The waist and the shoulder of a painting robot each need a closed, greased room between reducer and motor. One part should serve both. Datum: joint axis, z = 0 on the reducer's flange.

- Reducer: flange 360 mm across, spigot 300 x 20 mm, twelve M12 places on a 330 mm circle, one of them in line with the motor.
- A robot wall at z = 70 carries the whole drive.
- Gear: 184 mm across, z 26 to 51.
- Motor, 114 mm off axis: 130 mm square flange at z = 70, pilot 110 x 4 mm, four M8 on 145 mm, pinion 52 mm across down to z = 24.
- A 70 mm tube passes through on the axis, with a 70 x 90 x 10 seal.
- Peak torque: 7,700 N m.
- At the waist, a stop lug sits 180 mm from the axis, 45 degrees from the motor, and brings 24 kN sideways.
- A ring with a 394 mm bore slides over the outside, and six M6 on a 378 mm circle hold it from below.
- At the shoulder, two limit sensors stand on the case at z = 70, 150 and 210 degrees from the motor, each on two M3, 8 mm apart and 68.5 mm out.
- A 6 mm pin of the mastering gauge goes into the outside at z = 48, 165 degrees from the motor.
- Grease is renewed from outside.
- 800 a year.

The case carries the joint's full torque between reducer and wall, and also holds grease. I sand cast it in A356 as a bowl and turn it all over, which suits 800 a year.

The gear room is 292 mm across and the outside 393.8, so a 51 mm wall surrounds it and takes the bolts. Eleven M12 pass right through into the robot's wall. At 57 kN each they hold 11 x 57 kN x 0.1 x 0.165 m = 10,300 N m by friction. The twelfth place lies under the motor's flange, so it is tapped from below for a short screw that keeps the reducer on the case.

The roof is 12 mm thick. The motor's recess is 5.6 mm deep, for the pilot and an O-ring. The two M8 holes nearer the axis are 15 mm deep, so they break through the roof into the grease, outside that O-ring. Dry screws would let it creep out under the motor's flange, so I have all four set in medium thread locker, which also seals the threads. Screws and holes are cleaned and set afresh whenever the motor comes off. A flat at 180 mm takes the stop lug, with four M12 and two 20 mm dowels against the side force. Two 10 mm dowel holes locate the case on the wall. Two M6 ports with 5 mm ducts let grease in and out.

CAD program (FreeCAD, mm):

```python
"""Gear case."""

import math
import FreeCAD as App
import Part
from FreeCAD import Vector

PITCH = {3: 0.5, 6: 1, 8: 1.25, 12: 1.75}
CLEAR = {12: 13.5}
LUG_FLAT = 180
MODULE = 2
PINION_TEETH = 24
MOTOR_PILOT = 110
MOTOR_BOLTS = 145
MOTOR_SHAFT_L = 46
MOTOR_RECESS = 5.6  # for the 4 mm pilot and a 2 mm O-ring
SEAT_PLAY = 0.06
SPIGOT, SPIGOT_H = 150, 20
BOLTS = 165
TUBE = 35
SEAL_W = 10
TEETH = 90
ROOM = 58
HEIGHT = 70
SENSORS = (150, 210)
CENTRES = MODULE * (TEETH + PINION_TEETH) / 2
CASE_R = 197
RING_BOLTS = 189
SENSOR_GAP = 0.5
WAIST_MOTOR_ANGLE = 135
LUG_TURN = 180 - WAIST_MOTOR_ANGLE


def polar(r, angle):
    return (r * math.cos(math.radians(angle)), r * math.sin(math.radians(angle)))


def ring_of(r, count, start=0, at=(0, 0)):
    return [(at[0] + x, at[1] + y) for x, y in (polar(r, start + 360 * k / count) for k in range(count))]


def up(z):
    return App.Placement(Vector(0, 0, z), App.Rotation())


def down(z):
    return App.Placement(Vector(0, 0, z), App.Rotation(Vector(1, 0, 0), 180))


def radial(r, z, angle):
    return App.Placement(Vector(*polar(r, angle), z), App.Rotation(Vector(0, 0, 1), Vector(*polar(1, angle), 0)))


def broken(profile):
    """A turned profile of (r, z) or (r, z, chamfer), with its chamfers as points."""
    points = []
    for a, b, c in zip(profile[-1:] + profile[:-1], profile, profile[1:] + profile[:1]):
        corner = Vector(b[0], 0, b[1])
        if len(b) > 2:
            points += [corner + (Vector(n[0], 0, n[1]) - corner).normalize() * b[2] for n in (a, c)]
        else:
            points.append(corner)
    return points


def turned(profile):
    points = broken(profile)
    face = Part.Face(Part.makePolygon(points + points[:1]))
    return face.revolve(Vector(0, 0, 0), Vector(0, 0, 1), 360)


def core_hole(d, depth, kind):
    """Diameter and full depth of the drill that goes first."""
    if kind == "tap":
        return round(d - PITCH[d] + 0.01, 1), depth + 3 * PITCH[d]
    if kind == "ream":
        return round(d - (0.2 if d <= 13 else 0.5), 1), depth + 1
    return d, depth


def holes(place, points, d, depth, kind="drill"):
    """Tools for holes that sink from the place's XY plane; kind: drill, tap or ream."""
    r = d / 2
    core, full = core_hole(d, depth, kind)
    profile = [(0, 0), (r, 0)]
    profile += [(r, -depth), (core / 2, -depth)] if kind == "tap" else [(r, -full)]
    if d - core > 0.3:
        profile.append((core / 2, -full))
    profile.append((0, -full - 0.3 * core))
    tool = turned(profile)
    return [tool.transformed((place * App.Placement(Vector(x, y, 0), App.Rotation())).toMatrix()) for x, y in points]


# The lug's seat: x along the flat, y up, z outwards
LUG_SEAT = App.Placement(Vector(0, 0, 0), App.Rotation(Vector(0, 0, 1), LUG_TURN)) * App.Placement(
    Vector(LUG_FLAT, 0, 0), App.Rotation(Vector(0, 1, 0), Vector(0, 0, 1), Vector(1, 0, 0)))
LUG_SCREWS = [(x, HEIGHT / 2 + y) for x in (-60, 60) for y in (-18, 18)]
LUG_DOWELS = [(0, HEIGHT / 2 - 14), (0, HEIGHT / 2 + 14)]

# Pilot recess and pinion hole of a motor with a 130 mm flange
MOTOR_SEAT = [(0, HEIGHT), (MOTOR_PILOT / 2 + 0.5, HEIGHT), (MOTOR_PILOT / 2, HEIGHT - 0.5), (MOTOR_PILOT / 2, HEIGHT - MOTOR_RECESS),
              (29, HEIGHT - MOTOR_RECESS), (29, HEIGHT - MOTOR_SHAFT_L - 3), (0, HEIGHT - MOTOR_SHAFT_L - 3)]

# From the seal's seat down through the gear's room to the reducer's spigot
GEAR_ROOM = [(TUBE + 10, HEIGHT, 1), (TUBE + 10, HEIGHT - SEAL_W), (TUBE + 3, HEIGHT - SEAL_W), (TUBE + 3, ROOM), (SPIGOT - 4, ROOM),
             (SPIGOT - 4, SPIGOT_H + 1), (SPIGOT + SEAT_PLAY, SPIGOT_H + 1), (SPIGOT + SEAT_PLAY, 0, 1)]

SENSOR_SCREWS = []
for angle in SENSORS:
    for side in (-4, 4):
        (x, y), (dx, dy) = polar(TUBE + SENSOR_GAP + 33, angle), polar(side, angle + 90)
        SENSOR_SCREWS.append((x + dx, y + dy))

CASE_BOLTS = ring_of(BOLTS, 12)
CASE_DOWELS = [polar(180, 105), polar(180, -105)]
GEAR_CASE = [(CASE_R - 0.1, 0, 1), (CASE_R - 0.1, HEIGHT, 1)] + GEAR_ROOM

case = turned(GEAR_CASE)
case = case.cut(turned(MOTOR_SEAT).translated(Vector(CENTRES, 0, 0)))
beyond_flat = Part.makeBox(CASE_R - LUG_FLAT, 2 * CASE_R, HEIGHT, Vector(LUG_FLAT, -CASE_R, 0))
case = case.cut(beyond_flat.rotated(Vector(0, 0, 0), Vector(0, 0, 1), LUG_TURN))

tools = holes(up(HEIGHT), CASE_BOLTS[1:], CLEAR[12], HEIGHT + 1)
# Two of the motor's holes open into the gear's room; its screws are set in medium thread locker, which seals them
tools += holes(up(HEIGHT), ring_of(MOTOR_BOLTS / 2, 4, 45, (CENTRES, 0)), 8, 15, "tap")
tools += holes(up(HEIGHT), CASE_DOWELS, 10, 15, "ream")
tools += holes(down(0), CASE_BOLTS[:1], 12, 24, "tap")  # keeper
tools += holes(down(0), ring_of(RING_BOLTS, 6, -15), 6, 16, "tap")
tools += holes(up(HEIGHT), SENSOR_SCREWS, 3, 7, "tap")
tools += holes(LUG_SEAT, LUG_SCREWS, 12, 29, "tap")
# One of a pair across a joint: the two pins of the mastering gauge go in when the axis stands at zero
tools += holes(radial(CASE_R + 0.5, 48, 165), [(0, 0)], 6, 7.5, "ream")
tools += holes(LUG_SEAT, LUG_DOWELS, 20, 20, "ream")
case = case.cut(tools)

# Grease holes with an M6 thread 10 deep, and their ducts into the gear's room
for angle in (135, 285):  # inlet, outlet
    outwards = Vector(*polar(1, angle), 0)
    for d, depth in ((6, 10), (5, 53)):
        foot = Vector(*polar(CASE_R - 0.1 - depth, angle), 50)
        case = case.cut(Part.makeCylinder(d / 2, depth + 1, foot, outwards))

result = case.removeSplitter()
Part.show(result)
```
